A folding cable arm follows a console's drawer. Each of its two ends turns on a bracket fixed to an upright 1.2 mm steel wall.

Requirements, measured from the pivot axis and the face on which the pivot's washer lies:
1. The wall is 20 mm behind the axis.
2. The pivot is a shoulder screw with an M5 x 6 thread, standing upright. Its nylon washer is 16 mm across.
3. The arm's link starts 1.6 mm above the face. It is 20 mm wide with a round end, and swings from parallel with the wall to pointing away from it. From 25 mm out it has a lip that reaches 13.5 mm to the side.
4. The screw's head is 13 mm across and ends 6.5 mm up.
5. The arm and its leads weigh about 0.4 kg. Each bracket carries half of that, 150 mm out.
6. There is 9 mm free below the face.
7. Two per console, 4,000 a year.

The load is 2 N at 150 mm, or 0.3 N m, so a small angle of 1.5 mm DC01 steel is enough. If all of it bends the plate at the nut's hole, where 17.6 mm of width remain, the stress is about 45 MPa. It is laser-cut, bent once, spot-welded to the wall and powder-coated with it.

The leg turns upwards, because there is little room below. It is 18 mm high, which gives a flat face for the welds. Its inner side is 18.5 mm from the axis, so the link's round end passes 8.5 mm clear. The bracket reaches only 12 mm to either side of the axis, so the leg's corners lie 23.3 mm out and the link's lip, which starts at 25 mm, swings round them.

A 6.4 mm hole takes an M5 clinch nut from below. The two free corners are rounded to 4 mm.

The model, in OpenSCAD:

```openscad
// Arm bracket.

$fn = 96;

T_TRAY = 1.5;
BEND_R = 1;
CLINCH_M5_HOLE = 6.4;
CABLE_R = 20;
LINK_W = 20;
BRACKET_W = 24;
BRACKET_H = 18;
CORNER_R = 4;

back = T_TRAY + BEND_R;
eps = 0.01;

// Points of a quarter bend of radius r, from angle a0 to a1
function bend(r, a0, a1, steps = $fn / 4) = [
    for (i = [0 : steps])
        let (a = a0 + (a1 - a0) * i / steps)
        [CABLE_R - back + r * cos(a), BEND_R + r * sin(a)]
];

module profile() {
    polygon(concat(
        [[-LINK_W / 2, -T_TRAY]],
        bend(back, -90, 0),
        [[CABLE_R, BRACKET_H - T_TRAY],
         [CABLE_R - T_TRAY, BRACKET_H - T_TRAY]],
        bend(BEND_R, 0, -90),
        [[-LINK_W / 2, 0]]
    ));
}

// Waste outside the rounded corner at +x, -y
module corner_waste() {
    translate([BRACKET_W / 2 - CORNER_R, CORNER_R - LINK_W / 2])
        difference() {
            translate([0, -CORNER_R - eps])
                square(CORNER_R + eps);
            circle(r = CORNER_R);
        }
}

difference() {
    rotate([90, 0, 90])
        linear_extrude(height = BRACKET_W, center = true)
            profile();

    translate([0, 0, -T_TRAY - eps])
        linear_extrude(height = T_TRAY + 2 * eps) {
            corner_waste();
            mirror([1, 0]) corner_waste();
            circle(d = CLINCH_M5_HOLE);
        }
}
```
